One low-voltage coil of a transformer must be connected to its output terminal. Datum: coil axis, x right, front at -y; z = 0 at the lower edge of the coil's end turn.

- Start: the front of the aluminium end turn, at y = -93.8 mm, z = 0 to 8.2 mm, near x = 10 mm. The next turn lies directly above and must not be joined to it. In front is a duct 9.5 mm deep.
- Finish: the rear face of an aluminium terminal tail at y = -120 mm, 25 mm wide about x = 50 mm, flat from z = -120 to -85 mm.
- Between them: an earthed flange whose front edge is at y = -107 mm, z = -84 to -80 mm. Keep 8 mm away.
- 83.3 A continuous.
- The terminal can sink 0.7 mm when its cable is pulled.
- Both joints are welded. 2,000 a year.

Both ends are aluminium, so soft 1350 wire welds to them and bends easily. At 8 mm diameter it has 50 mm² and carries 1.7 A/mm².

The wire runs down from the coil, steps over and forward in one slanted run, then goes down again behind the terminal. Both bends therefore lie in one plane. The step is √(40² + 23²) = 46 mm in plan. It is finished above the flange, which the lead then passes at about 9.5 mm. The 18 mm bend radius is 2.25 diameters, and the two knees give when the terminal sinks.

Each end is pressed flat, 15.7 x 3.2 mm, which keeps the section and gives a broad lap for the weld. The upper flat is 12 mm long and stops at the top of the end turn, so the weld cannot short the next one. The lower flat is 40 mm long and covers the whole flat of the tail.

CAD program (CadQuery, mm):

```python
"""X2 lead.

Origin: the middle of its upper end, which is at (10, -95.4, 8.2) from the brief's datum.
+x runs along the step, turned 30 degrees from the brief's x toward the front; z is up.
Heights among the constants count from the floor, 284 below the brief's z = 0.
"""

from math import atan2, cos, degrees, hypot, radians, sin, tan
import cadquery as cq

LEG_W, STACK, LEG_PITCH, WINDOW_H = 60, 130, 140, 220  # of the core: width of a leg, thickness, distance between legs, height of a window
CORE_Z = 200  # underside of the lower yoke
CLAMP_T = 4
TUBE_PLAY, TUBE_T, TUBE_R = 1, 1.5, 3
WEDGE_T = 3
BLOCK_T = 8
MARGIN = 16
SECONDARY_T, SECONDARY_TURN = 7.2, 8.2  # build of a layer and height of a turn, with 0.2 of wrap on each strand
PRIMARY_T, PRIMARY_TURN = 4, 4
PAPER_T, BARRIER_T = 0.4, 1
DUCT = 9.5  # air duct between two layers, at the front and at the back
WRAPS = (  # after each duct: corner radius, paper, layer
    (9, PAPER_T, SECONDARY_T),
    (13, BARRIER_T, PRIMARY_T),
    (16, PAPER_T, PRIMARY_T),
    (19, PAPER_T, PRIMARY_T),
    (21, PAPER_T, PRIMARY_T),
)
SECONDARY_LEAD_D, SECONDARY_LEAD_X = 8, 10
PRIMARY_LEAD_D, PRIMARY_LEAD_X = 4, -20
LEAD_PALM, LEAD_ANGLE, LEAD_KNEE_Z = 12, 60, 256
LEAD_BEND = 2.25  # bend radius in wire diameters
PALM_W, PALM_T, PALM_TAPER = 1.96, 0.4, 1.2  # in wire diameters: each end is flattened for its lap weld
STRIP_W = 28
STRIP_FRONT = -153
TERMINAL_ORDER, TERMINAL_PITCH = ("H2", "X3", "X0", "H1", "X2", "H3", "X1"), 50
TERMINAL_T = 5
TERMINAL_TAIL = 40  # the lead is welded to its last 12, so that the heat spares the bends
LEG_XS = (-LEG_PITCH, 0, LEG_PITCH)
CORE_H = WINDOW_H + 2 * LEG_W
CORE_MID = CORE_Z + CORE_H / 2
COIL_H = WINDOW_H - 2 * BLOCK_T
WINDING_H = COIL_H - 2 * MARGIN
WINDING_Z = CORE_MID - WINDING_H / 2
STRIP_Z = CORE_Z + CLAMP_T
TERMINAL_X = {name: (k - 3) * TERMINAL_PITCH for k, name in enumerate(TERMINAL_ORDER)}
TAIL_Y, TAIL_Z = STRIP_FRONT + STRIP_W + TERMINAL_T, STRIP_Z - TERMINAL_TAIL


def grown(outline, by):
    """An outline of the coil (half width, half depth, corner radius), further out all round."""
    return tuple(size + by for size in outline)


def coil_build():
    """From the leg outward: inner outline and thickness of each paper (the tube is the first), and of the layer on it."""
    papers = [((LEG_W / 2 + TUBE_PLAY, STACK / 2 + WEDGE_T, TUBE_R), TUBE_T)]
    layers = [(grown(*papers[0]), SECONDARY_T)]
    for corner, paper, layer in WRAPS:
        half_width, half_depth, _ = grown(*layers[-1])
        papers.append(((half_width, half_depth + DUCT, corner), paper))
        layers.append((grown(*papers[-1]), layer))
    return papers, layers


PAPERS, LAYERS = coil_build()
DUCT_YS = [grown(*layer)[1] for layer in LAYERS[:-1]]  # inner wall of each duct
PHASES = tuple(zip(LEG_XS, ("X3", "X2", "X1"), ("H2", "H1", "H3")))  # leg, finish of its secondary, start of its primary
LEADS = {  # diameter, upper end; a lead laps the end turn only, or its weld would short the next
    **{low: (SECONDARY_LEAD_D, (x + SECONDARY_LEAD_X, -DUCT_YS[1] - PALM_T * SECONDARY_LEAD_D / 2, WINDING_Z + SECONDARY_TURN)) for x, low, _ in PHASES},
    **{high: (PRIMARY_LEAD_D, (x + PRIMARY_LEAD_X, -DUCT_YS[2] - PALM_T * PRIMARY_LEAD_D / 2, WINDING_Z + PRIMARY_TURN)) for x, _, high in PHASES},
}


def lead_step(terminal):
    """From a lead's upper end to the tail of its terminal, in plan: how far, and at what angle."""
    d, (x, y, _) = LEADS[terminal]
    across, forward = TERMINAL_X[terminal] - x, TAIL_Y + PALM_T * d / 2 - y
    return hypot(across, forward), degrees(atan2(forward, across))


def lead_line(terminal):
    """Runs down, steps over along +x and runs on down behind its terminal."""
    _, (_, _, top) = LEADS[terminal]
    knee, (step, _) = LEAD_KNEE_Z - top, lead_step(terminal)
    return [(0, 0), (0, knee), (step, knee - step / tan(radians(LEAD_ANGLE))), (step, TAIL_Z - top)]


def palm(d, length):
    """The flattened end of a round wire, from its tip along +z to where it is round again."""
    taper = (
        cq.Workplane("XY", origin=(0, 0, length))
        .rect(PALM_W * d, PALM_T * d)
        .transformed(rotate=(0, 0, -45), offset=(0, 0, PALM_TAPER * d))
        .circle(d / 2)
        .loft()
    )
    flat = cq.Workplane("XY").rect(PALM_W * d, PALM_T * d).extrude(length)
    return taper.union(flat)


terminal = "X2"

(d, _), (_, bearing) = LEADS[terminal], lead_step(terminal)
_, *knees, (step, foot) = lead_line(terminal)
upper, lower = -LEAD_PALM - PALM_TAPER * d, foot + TERMINAL_TAIL + PALM_TAPER * d

# each bend starts and ends this far from its knee
setback = LEAD_BEND * d * tan(radians(LEAD_ANGLE / 2))
over, down = setback * sin(radians(LEAD_ANGLE)), setback * cos(radians(LEAD_ANGLE))
(x1, z1), (x2, z2) = knees
path = (
    cq.Workplane("XZ")
    .moveTo(0, upper)
    .lineTo(x1, z1 + setback)
    .tangentArcPoint((x1 + over, z1 - down), relative=False)
    .lineTo(x2 - over, z2 + down)
    .tangentArcPoint((x2, z2 - setback), relative=False)
    .lineTo(step, lower)
)
wire = cq.Workplane("XY", origin=(0, 0, upper)).circle(d / 2).sweep(path)

upper_palm = (
    palm(d, LEAD_PALM)
    .rotate((0, 0, 0), (1, 0, 0), 180)
    .rotate((0, 0, 0), (0, 0, 1), -bearing)
)
lower_palm = (
    palm(d, TERMINAL_TAIL)
    .rotate((0, 0, 0), (0, 0, 1), -bearing)
    .translate((step, 0, foot))
)

result = wire.union(upper_palm).union(lower_palm)
```
